The shield closes the rear of a servo motor, locates its rotor and carries the encoder. Datum: the motor axis at the housing's end face, z outward.

- Housing: 86 mm across flats, 76 mm bore; M4 threads at (37.5, 21.5) and its three quarter-turns.
- Bearing 6201: 32 mm outside, from z = -10 to 0, held endwise both ways. A spring loads it with 80 N outward.
- Shaft: 10 mm in diameter beyond the bearing, ending at z = 18 under a magnet.
- Winding: ends at z = -22.
- Encoder board: 10 mm standoffs with M3 threads at x = ±20.5; its underside lies at z = 22.
- Encoder cover: M3 screws at x, y = ±23.5, on a flat face.
- The encoder lead passes through with its plug on, 17 x 7 mm.
- 400 a year.

Board and standoffs put the outer face at z = 12, so the plate is 12 mm thick. That leaves full depth for the M3 threads.

The bearing lies below the plate, so a 39 mm hub reaches down to z = -14. It stays 8 mm clear of the winding. The bearing rests against a shoulder at z = 0, which takes the spring load. A circlip groove below it stops movement the other way.

A 4 mm register, 75.95 mm across, centres the shield in the housing. Register and bearing seat are milled in one set-up, because any offset between them shifts the rotor in its air gap. 6061-T6 plate suits this; a die casting would need its tool paid off over only 400 pieces a year, and the same finishing cuts.

The lead slot is 22.5 x 7.5 mm and lies just outside the hub, so it does not weaken the bearing seat. The outline follows the housing, and the outside is anodised black.

CAD program (CadQuery, mm):

```python
"""Motor shield."""

import math
import cadquery as cq

POINT = math.tan(math.radians(20)) / 2  # length of a 140 degree drill point, in diameters
PITCH = {3: 0.5}
CLEAR = {4: 4.5}


def corners(x, y):
    return [(sx * x, sy * y) for sx, sy in ((1, 1), (-1, 1), (-1, -1), (1, -1))]


SPIGOT_LEAD = 0.5
FRAME = 86
FRAME_FLAT = 54
FRONT_T, HOUSING_L, SHIELD_T = 8, 120, 12
HOUSING_SCREWS = [(37.5, 21.5), (-21.5, 37.5), (-37.5, -21.5), (21.5, -37.5)]
STATOR_D = 76
REGISTER_H = 4
REAR_BEARING = (12, 32, 10)
REAR_HUB = (39, 14)
REAR_BEARING_Z = 118
REGISTER_D = STATOR_D - 0.05
SHIELD_Z = FRONT_T + HOUSING_L
CLIP_GROOVE = (33.7, REAR_BEARING_Z - SHIELD_Z - 1.3, 1.3)  # DIN 472
LEAD_HOLE = (-4, 24.5)
LEAD_SLOT = 7.5
LEAD_SLOT_L = 15
COVER_SCREW = 23.5
BOARD_SCREW = 20.5
REAR_SEAT = REAR_BEARING_Z + REAR_BEARING[2] - SHIELD_Z + REAR_HUB[1]


def tapped(d, depth):
    """All that the drill and the tap take out, below z = 0."""
    drill = round(d - PITCH[d] + 0.01, 1)
    drill_depth = depth + 2 * PITCH[d]
    return (
        cq.Workplane("XZ")
        .polyline([
            (0, 0),
            (d / 2, 0),
            (d / 2, -depth),
            (drill / 2, -depth),
            (drill / 2, -drill_depth),
            (0, -drill_depth - drill * POINT),
        ])
        .close()
        .revolve(360, (0, 0), (0, 1))
    )


def spigot(d, height):
    return cq.Workplane("XY").circle(d / 2).extrude(-height).faces("<Z").edges().chamfer(SPIGOT_LEAD)


def motor_frame(height):
    """A square frame whose corners are relieved for the mounting screws."""
    return (
        cq.Workplane("XY")
        .rect(FRAME, FRAME_FLAT)
        .extrude(height)
        .union(cq.Workplane("XY").rect(FRAME_FLAT, FRAME).extrude(height))
        .union(cq.Workplane("XY").circle(FRAME / 2 - 0.5).extrude(height))
        .edges("|Z")
        .filter(lambda e: math.hypot(e.Center().x, e.Center().y) < FRAME / 2)
        .fillet(4.5)
        .edges("|Z")
        .filter(lambda e: max(abs(e.Center().x), abs(e.Center().y)) > FRAME / 2 - 0.1)
        .fillet(2)
    )


part = motor_frame(SHIELD_T).union(spigot(REGISTER_D, REGISTER_H)).union(spigot(*REAR_HUB))

# bearing seat
mouth = -REAR_HUB[1]
seat_r = REAR_BEARING[1] / 2
seat_end = mouth + REAR_SEAT
groove_d, groove_start, groove_width = CLIP_GROOVE
bearing_seat = (
    cq.Workplane("XZ")
    .polyline([
        (0, mouth),
        (seat_r + 0.5, mouth),
        (seat_r, mouth + 0.5),
        (seat_r, groove_start),
        (groove_d / 2, groove_start),
        (groove_d / 2, groove_start + groove_width),
        (seat_r, groove_start + groove_width),
        (seat_r, seat_end),
        (27 / 2, seat_end),
        (27 / 2, seat_end + 1),
        (13 / 2, seat_end + 1),
        (13 / 2, SHIELD_T + 0.5),
        (0, SHIELD_T + 0.5),
    ])
    .close()
    .revolve(360, (0, 0), (0, 1))
)
part = part.cut(bearing_seat)

# housing screw holes
part = part.cut(cq.Workplane("XY").pushPoints(HOUSING_SCREWS).circle(CLEAR[4] / 2).extrude(SHIELD_T + 1))

# cover and standoff threads
thread = tapped(3, 7).val()
part = part.cut(
    cq.Workplane("XY", origin=(0, 0, SHIELD_T))
    .pushPoints([*corners(COVER_SCREW, COVER_SCREW), (BOARD_SCREW, 0), (-BOARD_SCREW, 0)])
    .eachpoint(lambda loc: thread.moved(loc))
)

# passes the encoder lead with its plug on
part = part.cut(
    cq.Workplane("XY", origin=(0, 0, SHIELD_T))
    .center(*LEAD_HOLE)
    .slot2D(LEAD_SLOT_L + LEAD_SLOT, LEAD_SLOT)
    .extrude(-SHIELD_T - REGISTER_H)
)

result = part
```
